A folding dummy antenna on a hand controller needs a fixed foot. Take its pin's axis as z and the upright antenna as +y. The case wall lies between y −8.8 and −6.4, and has a hole 5.1 mm wide along x and 5 mm high along z, split at z 0 between two case halves that close on the foot. The antenna's fork is 4.6 mm wide inside and turns on a grooved steel pin, 2 × 8 mm, whose middle must grip in the foot. Its square heel comes down to y −4 and must be stopped there when upright. A rubber ring of 2 mm bore and 1 mm cord, round the pin, should give friction at any angle. A careless hand may push with 2 N at the tip, 55 mm from the pin. The controller takes two, which makes 600,000 a year.

The case halves can trap the foot, so it needs no screw: a 5 mm square neck fills the hole and can't turn, with a round base of 10 mm outside the wall and an 8 × 7 mm plate inside. The base's top, at y −4, is the stop for the antenna's heel.

A lug 4.4 mm thick stands in the fork, with 0.1 mm a side. Its hole is 0.03 mm under the pin, so the pin's grooved middle bites while the fork turns on the ends. A recess 0.6 mm deep round the hole takes the 1 mm ring, which is squeezed against the fork.

The neck carries the largest bending moment. It is hollowed from both faces to avoid a thick lump, and keeps a section modulus of about 11 mm³ in its weaker direction, along the pin. A push at the tip gives 2 × 64 / 11 = 12 MPa, well within ABS. The piece is moulded with its parting along the middle, so both hollows face the tool's opening.

CAD program (FreeCAD, mm):

```python
"""Antenna mount. A lug on a round base, with a square neck that the two shells close on. Its pin is on z."""

import math
import FreeCAD as App
import Part
from FreeCAD import Vector

DRAFT = 1
TIGHT = 0.03  # on the diameter: the hole is so much under the pin, whose grooves bite in it
RING_CORD = 1
ANTENNA_Y = 40.6
ANTENNA_HEEL = 4
MOUNT_FLANGE_D = 10
MOUNT_NECK = 5
MOUNT_LUG = 4.4
ANTENNA_PIN_D = 2
MOUNT_RING_SEAT = 0.6  # an O-ring in the lug, squeezed by a fifth, gives the friction
MOUNT_WALL = (31.8, 34.2)  # the case's wall lies between these; like ANTENNA_Y, the pin's place, they are from the controller's middle


def lean(height, draft=DRAFT):
    return abs(height) * math.tan(math.radians(draft))


def contour(x, y0, y1, r=0, z=0, inset=0):
    """A wire at height z from -x to x and y0 to y1, its corners at y1 rounded by r, drawn in by inset."""
    x, y0, y1 = x - inset, y0 + inset, y1 - inset
    if not r:
        return Part.makePolygon([Vector(-x, y0, z), Vector(x, y0, z), Vector(x, y1, z), Vector(-x, y1, z), Vector(-x, y0, z)])
    r -= inset
    cx, cy, d = x - r, y1 - r, r * math.sqrt(0.5)
    a, b = Vector(-x, y0, z), Vector(x, y0, z)
    c, e = Vector(x, cy, z), Vector(cx, y1, z)
    f, g = Vector(-cx, y1, z), Vector(-x, cy, z)
    return Part.Wire([
        Part.LineSegment(a, b).toShape(),
        Part.LineSegment(b, c).toShape(),
        Part.Arc(c, Vector(cx + d, cy + d, z), e).toShape(),
        Part.LineSegment(e, f).toShape(),
        Part.Arc(f, Vector(-cx - d, cy + d, z), g).toShape(),
        Part.LineSegment(g, a).toShape(),
    ])


def prism(x, y0, y1, z0, z1, r=0):
    """The outline from z0 to z1, narrowing on the way by the draft."""
    return Part.makeLoft([contour(x, y0, y1, r, z0), contour(x, y0, y1, r, z1, lean(z1 - z0))], True, True)


inner, outer = (y - ANTENNA_Y for y in MOUNT_WALL)
base_top = -ANTENNA_HEEL

profile = Part.makePolygon([
    Vector(0, outer, 0),
    Vector(0, base_top, 0),
    Vector(0, base_top - 0.1, MOUNT_FLANGE_D / 2),
    Vector(0, outer + 0.1, MOUNT_FLANGE_D / 2),
    Vector(0, outer, 0),
])
base = Part.Face(profile).revolve(Vector(0, 0, 0), Vector(0, 1, 0), 360)

pads, pockets = [], []
for up in (1, -1):
    pads.append(prism(MOUNT_NECK / 2, inner - 0.5, outer + 0.5, 0, up * MOUNT_NECK / 2))
    pads.append(prism(4, inner - 1.4, inner, 0, up * 3.5))
    pockets.append(prism(1.2, inner + 0.1, outer - 0.1, up * MOUNT_NECK / 2, up * 0.7))
    pads.append(prism(2.8, base_top - 0.5, 2.8, 0, up * MOUNT_LUG / 2, 2.7))

pin_hole = Part.makeCylinder((ANTENNA_PIN_D - TIGHT) / 2, MOUNT_LUG, Vector(0, 0, -MOUNT_LUG / 2))
ring_seat = Part.makeCylinder((ANTENNA_PIN_D + 2.4 * RING_CORD) / 2, MOUNT_RING_SEAT,
                              Vector(0, 0, MOUNT_LUG / 2 - MOUNT_RING_SEAT))

mount = base.multiFuse(pads).removeSplitter()
for tool in [*pockets, pin_hole, ring_seat]:
    mount = mount.cut(tool)

result = mount.removeSplitter()
Part.show(result)
```
